If the arm of a gantry runs on, something at each end of its beam has to stop it: 8.7 kg at 400 mm/s, with the motor still pushing at 120 N. This piece carries the rubber buffer, 15 across and 15 long with an M4 stud of 10, which points along the beam. The buffer's axis is 21 mm behind the beam's back face and 14 above a ledge, 10 wide, that the piece sits on; its tip must be 40 mm in from the beam's end. The beam's back wall is 4.5 mm of aluminium. A rack starts 26 mm from the end, and a rail bed overhangs the back face by 5 mm, 24 above the ledge. The yearly need is 300, left and right together.

The arm brings ½ × 8.7 × 0.4² = 0.7 J. If the buffer gives 5 mm to that alone, its force peaks near 280 N; with the motor pushing on, it reaches about 425. At 21 mm from the beam this is a moment of 8.9 N m, which tries to lever the block off the back face.

A block 25 long along the beam resists that. Its farther screw is 18.5 mm from the edge that it would tip over, so it pulls with about 480 N at most, which an M4 thread in a 4.5 mm wall holds. Two M4 screws go in from behind with their heads sunk.

The buffer's thread is cut in both ends, so one piece serves left and right. The section of 30 x 23.5 backs the whole buffer and stays 0.5 under the rail bed. It is milled from 6061, tumbled and anodised.

The model, in CadQuery:

```python
"""End block."""

import cadquery as cq

PITCH = {2.5: 0.45, 3: 0.5, 4: 0.7, 5: 0.8, 6: 1.0, 8: 1.25}
CLEARANCE = {2.5: 2.9, 3: 3.4, 4: 4.5, 5: 5.5, 6: 6.6, 8: 9.0}
COUNTERBORE = {2.5: 5.0, 3: 6.5, 4: 8.0, 5: 9.5, 6: 11.0}
PROFILE = 40
HALF = PROFILE / 2
BEAM_Y = 344
BEAM_Z = 350 + HALF
BEAM_BACK = BEAM_Y + HALF
LEDGE_Z = BEAM_Z - 4
STOP = (25, 30, 23.5)
BUFFER_THREAD = 11.5
BUFFER_Y = 385
BUFFER_Z = 380
STOP_SCREWS = [(-6, 6), (6, 6)]

buffer_at = (0, BUFFER_Y - BEAM_BACK, BUFFER_Z - LEDGE_Z)

part = (
    cq.Workplane("XY")
    .box(*STOP, centered=(True, False, False))
    .edges("|X and >Y and >Z")
    .fillet(2)
    .faces(">Y")
    .workplane(origin=(0, STOP[1], 0))
    .pushPoints(STOP_SCREWS)
    .cboreHole(CLEARANCE[4], COUNTERBORE[4], STOP[1] - 25)
    .faces(">X")
    .workplane(origin=buffer_at)
    .hole(4 - PITCH[4])
)
for end in (">X", "<X"):  # the buffer's thread, at either end
    part = part.faces(end).workplane(origin=buffer_at).hole(4, BUFFER_THREAD)

result = part
```
